The three rooms of a spectrophotometer's optical bench must be closed against light and dust under one flat cover, which rests on eleven bosses 2 mm above the walls' tops. In mm from the leftmost and foremost wall lines, the outer wall runs through (0, 127), (64, 127), (64, 38), (142, 38), (142, 0), (249, 0), (249, 227) and (0, 227), and inner walls run (64, 127), (106, 127), (106, 38) and (148, 227), (148, 145), (249, 145); all are 2.4 mm thick at the top, and the bosses, 6.4 mm thick there, stand at the eight outer corners and at (148, 227), (148, 145) and (249, 145). The gasket is glued to the cover's underside, the cover goes on once the optics are aligned, the air is at 10 to 40 °C with some lamp heat, and 3,000 instruments a year each take one.

Every wall has to be sealed, the inner ones too, or light would pass over them from room to room. One sheet of black foam with three openings does this without joints, and a steel-rule die cuts it in one stroke.

The foam is 3 mm thick and the bosses hold the cover 2 mm above the walls, so it is squeezed by a third. The bosses fix that squeeze, however hard the screws are tightened, but only if no foam lies on their tops.

The holes are 6.5 mm for bosses of 6.4 mm. Holes of 5 mm would be too small. Foam glued to the cover can't stretch round a boss: a ring 0.7 mm wide would be caught on its top, and the cover would rest on crushed foam instead of metal. Wider holes alone don't cure it: at 6.5 mm they clear the bosses by only 0.05 mm all round, less than the die and the gluing can miss by, and holes wide enough for both would leak over the walls. So the foam is self-adhesive on its upper face, and is glued in place. Laid loose over the bosses before the cover goes on, it is centred by them and gives way where a hole is a few tenths out. Then its liner is peeled off and the cover is lowered onto it, guided by two studs screwed for the moment into bosses at opposite corners.

The strips are 11 mm wide, centred on the walls. That leaves 2.25 mm of foam on either side of a hole, so the frame, 260 x 238 mm overall, can be handled without tearing. It also overhangs each 2.4 mm wall by 4.3 mm per side, so a slightly shifted cover, or a strip laid a little off its wall, still seals.

CAD program (CadQuery, mm):

```python
"""Cover gasket. A rim on the walls; it is squeezed to 2. Its holes just clear the bosses, and its upper face is self-adhesive.

The origin lies 42 to the right of the leftmost wall line and 147 behind the foremost.
"""

from math import cos, radians
import cadquery as cq

BEAM_Y = -85
FOCAL, OFF_AXIS, MIRROR_GAP = 125, 15, 40
SLIT_REACH = FOCAL * cos(radians(OFF_AXIS)) - MIRROR_GAP
EXIT_X = 66
ENTRY_Y = BEAM_Y + SLIT_REACH
LENS_WALL_X = 22
SLIT_WALL_X, SLIT_WALL_Y = EXIT_X - 2.2, ENTRY_Y + 2.2
MONO_ROOM = [(100, -147), (207, -147), (207, SLIT_WALL_Y), (106, SLIT_WALL_Y), (106, 80), (-42, 80), (-42, -20), (SLIT_WALL_X, -20), (SLIT_WALL_X, -109), (100, -109)]
EXIT_ROOM = [(LENS_WALL_X, -109), (SLIT_WALL_X, -109), (SLIT_WALL_X, -20), (LENS_WALL_X, -20)]
FILTER_ROOM = [(106, SLIT_WALL_Y), (207, SLIT_WALL_Y), (207, 80), (106, 80)]
ROOMS = (MONO_ROOM, EXIT_ROOM, FILTER_ROOM)
COVERED = [(-42, 80), (-42, -20), (LENS_WALL_X, -20), (LENS_WALL_X, -109), (100, -109), (100, -147), (207, -147), (207, 80)]
COVER_SCREWS = COVERED + [(106, SLIT_WALL_Y), (207, SLIT_WALL_Y), (106, 80)]


def walled(corners, grow, r, height):
    return (
        cq.Workplane("XY")
        .polyline(corners)
        .close()
        .offset2D(grow, "intersection")
        .extrude(height)
        .edges("|Z")
        .fillet(r)
    )


def cover_plate(hole, height):
    screws = cq.Workplane("XY").pushPoints(COVER_SCREWS).circle(hole / 2).extrude(height)
    return walled(COVERED, 5.5, 4, height).cut(screws)


result = cover_plate(6.5, 3)
for room in ROOMS:
    result = result.cut(walled(room, -5.5, 3, 3))
```
